- One shaft lies along the hip of a four-legged walker and makes two rockers, one at each end, turn together.
- Datum: the middle of the shaft, x along it.
- Four bearing inserts with 7 mm square holes slide on from the ends; their bearings are centred at x = ±11.75 and ±41.75.
- The inner pair of legs has thrust faces at x = ±5.5, 17.5 mm across with a 7.3 mm square hole. The shaft must place this pair, with 0.2 mm of float to either side.
- Rockers are pressed on from x = ±48.2 to ±55, flush with the ends, and must not creep off.
- Torque between the rockers: 0.78 N m. Bending: 30 N at one outer bearing, carried by the inner one 30 mm away.
- Light; indoor use; 40 a year.

A square shaft drives the rockers without keys. At 6.95 mm it slides in the 7 mm inserts with 0.05 mm of play.

The inner legs need a shoulder in the middle, and the inserts must pass over both ends. So a lug stands under the middle only, 10.6 mm long and 1.5 mm high, which gives the 0.2 mm of float and reaches past the 7.3 mm hole. Milling from 6061 flat bar makes lug and shaft in one piece.

Each face has a slot 1.5 mm wide and deep. Even the 3.95 mm core between the slots, taken alone, would see 780 / (0.208 × 3.95³) = 61 MPa in torsion. Bending of 30 × 30 = 900 N mm gives about 20 MPa.

Each end is tapped M2 for a screw and a 5 mm washer that keep the rocker on. The hole lies 1.8 mm below the axis, since a centred washer would not reach past the square. The lower slot stops 10 mm from the ends to leave metal round these threads.

The model, in CadQuery:

```python
"""Hip shaft."""

import cadquery as cq

INNER_X, OUTER_X = 11, 41  # centre lines of the thighs
BLOCK = 11  # square section of tangs, knees and feet
HALF = BLOCK / 2
PLAY = 0.05  # clearance of a running or sliding fit, taken off the pin or shaft
FLOAT = 0.2  # of each pair of legs along the shaft, to either side, so that no bearing is pinched
SQUARE = 7  # of the inserts: a stock broach
SHAFT = SQUARE - PLAY
SHAFT_SLOT, SHAFT_LEAD = 1.5, 0.5  # width and depth of a slot; chamfer of the ends
LUG_L, LUG_H = 2 * (INNER_X - HALF - FLOAT), 1.5  # under the middle: the shoulder for both inner legs
M2 = 2
M2_CORE = 1.6
M2_DEPTH = 7
M2_DRILLED = 8
END_SCREW_AT, END_SOLID = 1.8, 10  # below the axis; the lower slot stops short of the screws
LINK_X = 14  # outer face of rocker and lever, from the leg's centre line
SHAFT_L = 2 * (OUTER_X + LINK_X)

lug = cq.Workplane("XY", origin=(0, 0, -SHAFT / 2 - LUG_H)).box(
    LUG_L, SHAFT, LUG_H, centered=(True, True, False)
)
slots = (
    cq.Workplane("YZ")
    .polarArray((SHAFT - SHAFT_SLOT) / 2, 0, 180, 3)
    .rect(SHAFT_SLOT, SHAFT_SLOT)
    .extrude(SHAFT_L / 2, both=True)
)
lower_slot = (
    cq.Workplane("XY", origin=(0, 0, SHAFT_SLOT - SHAFT / 2))
    .slot2D(SHAFT_L - 2 * END_SOLID, SHAFT_SLOT)
    .extrude(-SHAFT_SLOT - LUG_H)
)
end_plane = cq.Workplane("YZ", origin=(SHAFT_L / 2, 0, -END_SCREW_AT))
thread = end_plane.circle(M2 / 2).extrude(-M2_DEPTH)
core = end_plane.circle(M2_CORE / 2).extrude(-M2_DRILLED)
end_hole = thread.union(core)

shaft = (
    cq.Workplane("XY")
    .box(SHAFT_L, SHAFT, SHAFT)
    .faces("<X or >X")
    .edges()
    .chamfer(SHAFT_LEAD)
    .union(lug)
    .cut(slots)
    .cut(lower_slot)
    .cut(end_hole)
    .cut(end_hole.mirror("YZ"))
)

result = shaft
```
